A spring on top of the robot's forearm draws back a 54 mm tool hose, and it needs a housing that also guides it. Inside, a round plastic seat 93.2 mm across and 36 long slides 260 mm along the hose's axis and squeezes a spring, which needs 160 mm at its shortest. Each end is closed by a plate 12 mm thick, 93.4 by 94 mm, with two 6.6 mm holes running through it from top to bottom, 79 mm apart. Underneath lies a flat mounting plate with M6 threads in line with those holes. An M8 screw comes up through it on the centre line, 312 mm from the rear end, and stops the seat. Weight on the forearm costs payload. 1,500 a year.

The seat wants a straight, smooth channel, and square aluminium tube is sold as one. The usual 100 × 100 × 3 mm is 94 mm inside, which guides the seat with 0.8 mm of play, but leaves none for the end plates, which are 94 high. Tube off the shelf can be out by half a millimetre or more; then the plates won't go in, and the seat may jam. So I take 100 × 100 mm in 6063-T6 with a wall of 2.8, which makes the inside 94.4 mm. The tube is ordered with its inside held to 94.1 to 94.6 mm, and gauged when it comes. That leaves the seat 0.9 to 1.4 mm of play and the plates 0.1 to 0.6 in height, which the long screws take up. 1,500 boxes take 726 m a year, which is worth a die of its own. A folded sheet box would need three bends and a long welded seam, though in a corner the round seat would never touch it.

The length is the sum of what lies inside: two plates of 12, the seat's 36, 260 of travel and the spring's 160 make 480. I saw it at 484. It weighs about 1.4 kg.

Four 6.6 mm holes go through the top and four through the bottom, 6 mm from each end. One long screw at each place then holds tube, end plate and mount together, with no thread in the thin wall. A 9 mm hole in the bottom lets the stop screw in.

The part in build123d (millimetres):

```python
"""Retractor box. The origin is the tube's middle: the rear end is at x = -242, and the mounting plate lies below z = -50."""

import math
from collections import namedtuple
from build123d import *

UP = (0, 0, 1)
DOWN = (0, 0, -1)
FRONT = (1, 0, 0)
FAR = (0, 1, 0)
Holes = namedtuple("Holes", "on at d depth kind head pitch", defaults=("drill", None, None))  # kind: drill, tap or ream; head: a counterbore's (d, depth)


def facing(way, at=(0, 0, 0), turn=0):
    """The plane through a point whose normal points that way, turned about this normal."""
    return Plane(Plane(at, FAR if abs(Vector(way).X) > 0.7 else FRONT, way).location * Rot(0, 0, turn))


def grid(length, width, x=0, y=0):
    return sorted({(x + i * length / 2, y + j * width / 2) for i in (-1, 1) for j in (-1, 1)})


CENTRE = [(0, 0)]
PITCH = {3: 0.5, 4: 0.7, 5: 0.8, 6: 1, 8: 1.25, 10: 1.5, 12: 1.75, 16: 2, 20: 2.5, 24: 3}
CLEAR = {3: 3.4, 4: 4.5, 5: 5.5, 6: 6.6, 8: 9, 10: 11, 12: 13.5, 16: 17.5}
DUCT_LENGTH = 484
DUCT_SIDE = 100
DUCT_WALL = 2.8  # the inside is 94.4, and is ordered within 94.1 to 94.6, so that the end plates of 94 go in
END_WALL = 12
END_HOLES = grid(0, 79)
SLIDER = 36
PULL = 260
DUCT_XS, DUCT_STOP = (END_WALL / 2 - DUCT_LENGTH / 2, DUCT_LENGTH / 2 - END_WALL / 2), [(END_WALL + SLIDER + PULL + 4 - DUCT_LENGTH / 2, 0)]  # a screw's tip stops the spring seat


def rounded_path(points, closed=True):
    """Lines through points (x, y), with an arc at each point that has a radius (x, y, r)."""
    corners = []
    for k, p in enumerate(points):
        b = Vector(p[:2])
        if len(p) == 2:
            corners.append([b])
            continue
        u, v = ((Vector(q[:2]) - b).normalized() for q in (points[k - 1], points[(k + 1) % len(points)]))
        half = math.acos(u.dot(v)) / 2
        corners.append([b + u * (p[2] / math.tan(half)), b + (u + v).normalized() * (p[2] / math.sin(half) - p[2]), b + v * (p[2] / math.tan(half))])
    edges = [Edge.make_three_point_arc(*c) for c in corners if len(c) == 3]
    edges += [Edge.make_line(a[-1], b[0]) for a, b in zip(corners, corners[1:] + corners[:closed]) if (a[-1] - b[0]).length > 1e-6]
    return Wire(edges)


def outline(points):
    face = Face(rounded_path(points))
    return face if face.normal_at().Z > 0 else -face


def shape(size, radius=10, at=CENTRE):
    """A sketch of circles of a diameter, or of rounded rectangles (length, width[, corner])."""
    with BuildSketch() as sketch:
        with Locations(*at):
            RectangleRounded(*(*size, radius)[:3]) if isinstance(size, tuple) else Circle(size / 2)
    return sketch.sketch


def spun(profile, on=Plane.XY):
    """The solid that a profile (r, z) sweeps about the plane's normal."""
    return on * Solid.revolve(Plane.XZ * outline(profile), 360, Axis.Z)


def raised(sketch, on, start, end, taper=0, mode=Mode.ADD):
    """Extrudes a sketch between two heights over a plane; it narrows by the taper as it goes."""
    extrude(on.offset(start) * sketch, end - start, taper=taper, mode=mode)


def pilot(holes):
    """Diameter and depth of the drilled hole."""
    pitch = holes.pitch or PITCH.get(holes.d)
    return (holes.d - pitch, holes.depth + 2 * pitch) if holes.kind == "tap" else (holes.d - 0.2, holes.depth + 1.5) if holes.kind == "ream" else (holes.d, holes.depth)


def drill(*patterns):
    bits = []
    for holes in patterns:
        d, depth = pilot(holes)
        steps = [*([holes.head] if holes.head else []), *([(holes.d, holes.depth)] if d < holes.d else []), (d, depth)]
        tops = [0.5, *(-z for _, z in steps)]
        bit = spun([(0, 0.5), *(p for (size, z), top in zip(steps, tops) for p in ((size / 2, top), (size / 2, -z))), (0, -depth - 0.3 * d)])
        bits += [holes.on.location * Pos(*p) * bit for p in holes.at]
    add(bits, mode=Mode.SUBTRACT, clean=False)


DUCT_SCREWS = [(x, y) for x in DUCT_XS for _, y in END_HOLES]
DUCT_DRILLED = [Holes(facing(way).offset(DUCT_SIDE / 2), at, CLEAR[d], 4) for way, at, d in ((UP, DUCT_SCREWS, 6), (DOWN, DUCT_SCREWS, 6), (DOWN, DUCT_STOP, 8))]
END_SIDE = DUCT_SIDE - 2 * DUCT_WALL

with BuildPart() as part:
    raised(shape((DUCT_SIDE, DUCT_SIDE), 5), Plane.YZ, -DUCT_LENGTH / 2, DUCT_LENGTH / 2)
    raised(shape((END_SIDE, END_SIDE), 5 - DUCT_WALL), Plane.YZ, -DUCT_LENGTH / 2, DUCT_LENGTH / 2, mode=Mode.SUBTRACT)
    drill(*DUCT_DRILLED)

result = part.part
```
